- Hangs a spray nozzle's rod under a motor pod and feeds it with liquid.
- Datum: the pod's flat underside on the rotor axis; depths count down from it.
- Four M3 x 12 screws enter the pod from below on a 30 mm circle.
- The hose fitting has an M10 x 1 taper thread. Its axis meets the rotor axis at a depth of 58 mm and rises toward the aircraft's hub, 30 degrees above level.
- The rod is a 14 mm tube, bonded in. Its upper end lies at 70 mm and its lower end at 166 mm.
- Liquid at 3.5 bar, about 0.65 L/min.
- A knock of 100 N sideways at the rod's lower end.
- Crop chemicals outside and inside.
- 600 a year.

Everything but the inlet and the screw holes is round about one axis, so the foot is turned from 6061 bar. The inlet is then drilled and tapped in a jig, and the piece is anodised.

A 38 mm flange, 3 mm thick, takes the screws. A 22 mm boss stiffens its root and stays clear of the screw heads. The 18 mm stem ends at 86 mm, so the rod sits 16 mm deep in a 14.1 mm socket, with a thin bond line round it.

Liquid only needs the part below the inlet, through a 6 mm passage. The stem above is drilled out to 14 mm to save mass, and about 7 mm of solid metal separates that bore from the inlet's thread.

The inlet is the weak section. Counting only the half round behind it, less the passage, the knock gives 10.8 N m / 125 mm³, or about 86 MPa. 6061-T6 yields near 276 MPa.

CAD program (build123d, mm):

```python
"""Rod foot."""

import math
from functools import cache
from build123d import *

CLEAR = {3: 3.4, 4: 4.5, 5: 5.2, 6: 6.6}  # clearance holes by screw size
GLUE = 0.1
ROD_FLANGE_D, ROD_FLANGE_T, ROD_PCD, ROD_BOSS_D, ROD_BOSS_L, ROD_STEM_D, ROD_STEM_L = 38, 3, 30, 22, 16, 18, 86
ROD_D = 14
ROD_SOCKET = 16
ROD_BORE_D = 6
ROD_CORE_D, ROD_CORE_END = 14, -40  # drilled out from above, short of the passage
INLET_Z = -58
INLET_ANGLE = 60
INLET_THREAD = 10
INLET_PITCH = 1
INLET_TAP_END = 1.5
INLET_DRILL = INLET_THREAD - INLET_PITCH
ROD_PASSAGE_END = INLET_Z + 3
DRILL_POINT = 0.3
ROD_FOOT_OUT = [(ROD_STEM_D - 1, -ROD_STEM_L), (ROD_STEM_D, 0.5 - ROD_STEM_L), (ROD_STEM_D, -ROD_BOSS_L - 2), (ROD_BOSS_D, -ROD_BOSS_L),
                (ROD_BOSS_D, -ROD_FLANGE_T), (ROD_FLANGE_D, -ROD_FLANGE_T), (ROD_FLANGE_D, 0)]


def polar(radius, angle):
    return radius * math.cos(math.radians(angle)), radius * math.sin(math.radians(angle))


def bolt_circle(pcd, count=4, start=45):
    return [polar(pcd / 2, start + 360 * k / count) for k in range(count)]


def half_section(corners, axis="Z"):
    """The half section of a round piece, from its (diameter, place along the axis) corners."""
    with BuildSketch(Plane.XZ) as section:
        Polygon(*[(d / 2, s) if axis == "Z" else (s, d / 2) for d, s in corners], align=None)
    return section.sketch


UP = (Align.CENTER, Align.CENTER, Align.MIN)
DOWN = (Align.CENTER, Align.CENTER, Align.MAX)
INLET = Pos(0, 0, INLET_Z) * Rot(0, -INLET_ANGLE, 0)


@cache
def make_rod_foot():
    bore = [(0, ROD_PASSAGE_END + DRILL_POINT * ROD_BORE_D), (ROD_BORE_D, ROD_PASSAGE_END), (ROD_BORE_D, ROD_SOCKET - ROD_STEM_L),
            (ROD_D + GLUE, ROD_SOCKET - ROD_STEM_L), (ROD_D + GLUE, -ROD_STEM_L)]
    core = [(ROD_CORE_D, 0), (ROD_CORE_D, ROD_CORE_END), (0, ROD_CORE_END - DRILL_POINT * ROD_CORE_D)]
    with BuildPart() as foot:
        revolve(half_section([*ROD_FOOT_OUT, *core, *bore]), Axis.Z)
        with Locations(bolt_circle(ROD_PCD)):
            Hole(CLEAR[3] / 2, ROD_FLANGE_T + 1)
        with Locations(INLET):
            Cylinder(INLET_DRILL / 2, 20, align=UP, mode=Mode.SUBTRACT)
            Cone(0, INLET_DRILL / 2, DRILL_POINT * INLET_DRILL, align=DOWN, mode=Mode.SUBTRACT)
        with Locations(INLET * Pos(0, 0, INLET_TAP_END)):
            Cylinder(INLET_THREAD / 2, 20, align=UP, mode=Mode.SUBTRACT)
    return foot.part


result = make_rod_foot()
```
